This last link of a robot finger turns on a servo and carries two soft pads and a touch sensor; 15 a year. Datum: the joint axis and the finger's middle planes. On one side a cross horn, 2 mm thick, arms 4.5 mm wide, 19.5 mm overall along the finger and 23 mm across it, has its outer face at 16.5 mm and screw holes on a 12 mm circle. Opposite, a 5.04 mm pin is pressed in, with 3.1 mm between head and clip. The link before sweeps an 11.8 mm radius between them. The pads, front and back, start 17.5 mm out and are 28 mm long and 26 mm wide; each has a dovetail slot 12 mm long and 5 mm deep, 5.9 mm wide at its mouth and 8.4 at its floor, then a wider chamber. The sensor board, 23 × 5.4 × 0.8 mm, ends 35.5 mm out, its underside 5 mm from the middle plane; its four 1.1 mm cores leave on the pin's side. Stall torque is 0.38 N m.

Fork, blade and rails form one ABS print, laid so that the layers run parallel to the blade and the finger's bending does not pull them apart.

The fork has 3 mm cheeks, 31 mm apart inside. A seat 1 mm deep, open toward the joint's inner side, lets the horn slide in and then takes its torque; at stall the 15 × 3 mm neck sees about 3.4 MPa. The other cheek has a pin seat reamed to 5 mm.

A blade 5 mm thick and 26 mm wide backs the pads to 44 mm. On each face a dovetail rail, 6.5 mm at its root and 9 mm at its top, is 0.6 mm wider than the pad's slot, so the pad grips. Barbs, 0.6 mm a side, catch behind the slot.

The front rail is hollowed 2.5 mm deep for the sensor. Its cores turn into a 2.8 mm channel in the bridge, where a cable tie round a small saddle takes any pull before the solder does.

The model, in FreeCAD:

```python
"""Fingertip."""

import math
import FreeCAD as App
import Part
from FreeCAD import Vector

YOKE_W, CHEEK_T, CHEEK_D, NECK_W, NECK_BLEND = 37, 3, 18, 15, 8
BRIDGE_IN = 12.3
YOKE_R_IN = 2
YOKE_R_OUT = 5
EDGE_R = 0.8
CHEEK_OUT = YOKE_W / 2
CHEEK_IN = CHEEK_OUT - CHEEK_T
LEAD_IN = 0.4
HORN_ALONG = 19.5
HORN_ARM_W = 4.5
HORN_HUB_D = 7
HORN_CIRCLE = 12
HORN_HOLES = 4
HORN_SINK, HORN_PLAY = 1, 0.2
HORN_TOP = CHEEK_IN + HORN_SINK
HORN_SCREWS = [(side * HORN_CIRCLE / 2, 0) for side in (-1, 1)]
HORN_SCREW_CLEAR = 1.6
HORN_HEAD_SEAT_D = 2.9
HORN_HEAD_SINK = 0.8
HEAD_SEAT_D = 4.4
PIN_SEAT_D = 5
TIP_BRIDGE, BLADE_T, BLADE_W, TIP_L = 17.5, 5, 26, 44
RAIL_L, RAIL_W = 18, 9
RAIL_ROOT = 6.5
RAIL_GRIP_L = 12
RAIL_BARB = 0.6
RAIL_BARB_L = 3
RAIL_BARB_H = 2
RAIL_H = (NECK_W - BLADE_T) / 2
RAIL_END, GRIP_END = TIP_BRIDGE + RAIL_L, TIP_BRIDGE + RAIL_GRIP_L
SENSOR_W = 5.4
SENSOR_PLAY = 0.2
SENSOR_SINK = 2.5
SENSOR_Y = NECK_W / 2 - SENSOR_SINK
CHANNEL_X, CHANNEL_W, CHANNEL_FLOOR, CHANNEL_MOUTH_R = (BRIDGE_IN + TIP_BRIDGE) / 2, 2.8, 3.7, 3.5
SADDLE_W = 2.4
SADDLE_T = 1.6
SADDLE_Z = -11
TIE_PLAY = 0.2
SADDLE_Y = CHANNEL_FLOOR + SADDLE_T
TIE_W = 2.5
TIE_T = 1
TIE_HEAD = (4.5, 4.5, 3.5)


def block(x, y, z):
    """A box between the given limits."""
    return Part.makeBox(x[1] - x[0], y[1] - y[0], z[1] - z[0], Vector(x[0], y[0], z[0]))


def prism(points, direction):
    """A polygon extruded along a vector."""
    return Part.Face(Part.makePolygon(points + points[:1])).extrude(direction)


def bow(x, z, radius):
    """A block across the yoke, with its two far edges rounded."""
    box = block((-CHEEK_D, x), (-CHEEK_D, CHEEK_D), (-z, z))
    return box.makeFillet(radius, [e for e in box.Edges if e.CenterOfMass.x > x - 0.01 and abs(e.CenterOfMass.z) > z - 0.01])


def cheek_outline(bridge):
    """Round cheek that blends into the neck, seen along the pivot."""
    r, half, end = CHEEK_D / 2, NECK_W / 2, bridge + 1
    blend_y = half + NECK_BLEND
    blend_x = math.sqrt((r + NECK_BLEND) ** 2 - blend_y ** 2)
    turn = math.asin(blend_x / (r + NECK_BLEND))
    round_x, round_y = r * math.sin(turn), r * math.cos(turn)
    mid_x = blend_x - NECK_BLEND * math.sin(turn / 2)
    mid_y = blend_y - NECK_BLEND * math.cos(turn / 2)
    return Part.Face(Part.Wire([
        Part.Arc(Vector(round_x, round_y, 0), Vector(-r, 0, 0), Vector(round_x, -round_y, 0)).toShape(),
        Part.Arc(Vector(round_x, -round_y, 0), Vector(mid_x, -mid_y, 0), Vector(blend_x, -half, 0)).toShape(),
        Part.LineSegment(Vector(blend_x, -half, 0), Vector(end, -half, 0)).toShape(),
        Part.LineSegment(Vector(end, -half, 0), Vector(end, half, 0)).toShape(),
        Part.LineSegment(Vector(end, half, 0), Vector(blend_x, half, 0)).toShape(),
        Part.Arc(Vector(blend_x, half, 0), Vector(mid_x, mid_y, 0), Vector(round_x, round_y, 0)).toShape(),
    ]))


def horn_recess():
    """Room for the servo horn in its cheek, open towards the round end."""
    r = (HORN_ARM_W + HORN_PLAY) / 2
    tip = HORN_ALONG / 2 + HORN_PLAY
    arm = Part.Face(Part.Wire([
        Part.makePolygon([Vector(tip - r, r, CHEEK_IN), Vector(0, r, CHEEK_IN), Vector(0, -r, CHEEK_IN), Vector(tip - r, -r, CHEEK_IN)]),
        Part.Arc(Vector(tip - r, -r, CHEEK_IN), Vector(tip, 0, CHEEK_IN), Vector(tip - r, r, CHEEK_IN)).toShape(),
    ])).extrude(Vector(0, 0, HORN_SINK))
    hub = Part.makeCylinder(HORN_HUB_D / 2 + LEAD_IN, HORN_SINK, Vector(0, 0, CHEEK_IN))
    way = block((HORN_ARM_W / 2 - CHEEK_D, HORN_ARM_W / 2), (-CHEEK_D, CHEEK_D), (CHEEK_IN, HORN_TOP))
    return way.fuse([arm, hub]).removeSplitter()


def yoke(bridge):
    """Horn cheek, pivot cheek and the bridge between them."""
    cheek = cheek_outline(bridge).extrude(Vector(0, 0, 2 * YOKE_W)).translated(Vector(0, 0, -YOKE_W))
    part = bow(bridge, CHEEK_OUT, YOKE_R_OUT).common(cheek).removeSplitter()
    part = part.makeFillet(EDGE_R, [
        e for e in part.Edges
        if abs(abs(e.CenterOfMass.z) - CHEEK_OUT) < 0.01 and abs(e.CenterOfMass.x - bridge + YOKE_R_OUT) > 0.01
    ])
    part = part.cut(bow(BRIDGE_IN, CHEEK_IN, YOKE_R_IN)).removeSplitter()
    part = part.cut(horn_recess()).removeSplitter()
    tips = [e for e in part.Edges if isinstance(e.Curve, Part.Circle) and abs(e.Curve.Radius - CHEEK_D / 2) < 0.01]
    part = part.makeChamfer(LEAD_IN, [e for e in tips if min(abs(e.CenterOfMass.z - z) for z in (HORN_TOP, -CHEEK_IN)) < 0.01])

    holes = [Part.makeCylinder(HEAD_SEAT_D / 2, CHEEK_T, Vector(0, 0, CHEEK_IN))]
    for i in range(HORN_HOLES):
        angle = 2 * math.pi * i / HORN_HOLES
        place = Vector(HORN_CIRCLE / 2 * math.cos(angle), HORN_CIRCLE / 2 * math.sin(angle), CHEEK_IN)
        holes.append(Part.makeCylinder(HORN_SCREW_CLEAR / 2, CHEEK_T, place))
    for x, y in HORN_SCREWS:
        holes.append(Part.makeCylinder(HORN_HEAD_SEAT_D / 2, HORN_HEAD_SINK, Vector(x, y, CHEEK_OUT - HORN_HEAD_SINK)))
    holes.append(Part.makeCylinder(PIN_SEAT_D / 2, CHEEK_T, Vector(0, 0, -CHEEK_OUT)))
    holes.append(Part.makeCone((PIN_SEAT_D + LEAD_IN) / 2, PIN_SEAT_D / 2, LEAD_IN / 2, Vector(0, 0, -CHEEK_OUT)))
    for hole in holes:
        part = part.cut(hole)
    return part


def dovetail():
    """Section of the rail that a pad is pushed onto, seen along the fingertip."""
    root, top, foot = RAIL_ROOT / 2, RAIL_W / 2, BLADE_T / 2
    section = [(foot, -root), (foot + RAIL_H - 1, -top), (foot + RAIL_H, -top), (foot + RAIL_H, top), (foot + RAIL_H - 1, top), (foot, root)]
    return [Vector(TIP_BRIDGE, y, z) for y, z in section]


def lead_way():
    """The channel that rises from under the sensor's holes to the saddle, the way of the tie round the saddle, and the mouth."""
    seat, top, wall = SENSOR_W / 2 + SENSOR_PLAY, NECK_W / 2, CHANNEL_X - CHANNEL_W / 2
    strap, head = TIE_W / 2 + TIE_PLAY, TIE_HEAD[1] / 2 + TIE_PLAY
    section = [(CHANNEL_FLOOR, -2 * seat), (SADDLE_Y, SADDLE_Z + strap), (top, SADDLE_Z + strap), (top, seat), (CHANNEL_FLOOR, seat)]
    channel = prism([Vector(wall, y, z) for y, z in section], Vector(CHANNEL_W, 0, 0))

    tie = block((BRIDGE_IN, TIP_BRIDGE), (CHANNEL_FLOOR - TIE_T - TIE_PLAY, SADDLE_Y), (SADDLE_Z - strap, SADDLE_Z + strap))
    saddle = block((CHANNEL_X - SADDLE_W / 2, CHANNEL_X + SADDLE_W / 2), (CHANNEL_FLOOR, SADDLE_Y), (SADDLE_Z - strap, SADDLE_Z + strap))
    tie = tie.cut(saddle)

    out = -CHEEK_OUT - TIE_PLAY
    r = CHANNEL_MOUTH_R
    bend = r * math.sqrt(0.5)
    start, end = Vector(wall, SADDLE_Y, out + r), Vector(wall - r, SADDLE_Y, out)
    outline = [(0, out), (0, out - 1), (TIP_BRIDGE, out - 1), (TIP_BRIDGE, SADDLE_Z + head), (BRIDGE_IN, SADDLE_Z + head), (BRIDGE_IN, SADDLE_Z - head), (wall, SADDLE_Z - head)]
    mouth = Part.Face(Part.Wire([
        Part.makePolygon([end] + [Vector(x, SADDLE_Y, z) for x, z in outline] + [start]),
        Part.Arc(start, Vector(wall - r + bend, SADDLE_Y, out + r - bend), end).toShape(),
    ])).extrude(Vector(0, CHEEK_D / 2 - SADDLE_Y, 0))
    return channel.fuse([tie, mouth]).removeSplitter()


# blade with a round end
blade_x, blade_r, blade_y = TIP_L - BLADE_W / 2, BLADE_W / 2, -BLADE_T / 2
blade_root = TIP_BRIDGE - YOKE_R_OUT
blade = Part.Face(Part.Wire([
    Part.makePolygon([
        Vector(blade_x, blade_y, blade_r),
        Vector(blade_root, blade_y, blade_r),
        Vector(blade_root, blade_y, -blade_r),
        Vector(blade_x, blade_y, -blade_r),
    ]),
    Part.Arc(Vector(blade_x, blade_y, -blade_r), Vector(TIP_L, blade_y, 0), Vector(blade_x, blade_y, blade_r)).toShape(),
])).extrude(Vector(0, BLADE_T, 0))

# rail with its barbs
rail = prism(dovetail(), Vector(RAIL_L, 0, 0))
rail = rail.makeChamfer(LEAD_IN, [e for e in rail.Edges if e.CenterOfMass.x > RAIL_END - 0.01 and e.CenterOfMass.y > BLADE_T / 2 + 0.01])
barb = [(0, -RAIL_W / 2 - RAIL_BARB), (RAIL_BARB_L, LEAD_IN - RAIL_W / 2), (RAIL_BARB_L, RAIL_W / 2 - LEAD_IN), (0, RAIL_W / 2 + RAIL_BARB)]
barbs = prism([Vector(GRIP_END + x, NECK_W / 2 - LEAD_IN, z) for x, z in barb], Vector(0, -RAIL_BARB_H, 0))
rail = rail.fuse(barbs).removeSplitter()

part = yoke(TIP_BRIDGE).fuse(blade).removeSplitter()
part = part.fuse(rail).removeSplitter()
part = part.fuse(rail.mirror(Vector(0, 0, 0), Vector(0, 1, 0))).removeSplitter()
part = part.cut(block((BRIDGE_IN, RAIL_END), (SENSOR_Y, NECK_W / 2), (-SENSOR_W / 2 - SENSOR_PLAY, SENSOR_W / 2 + SENSOR_PLAY)))
part = part.cut(lead_way()).removeSplitter()

result = part
Part.show(result)
```
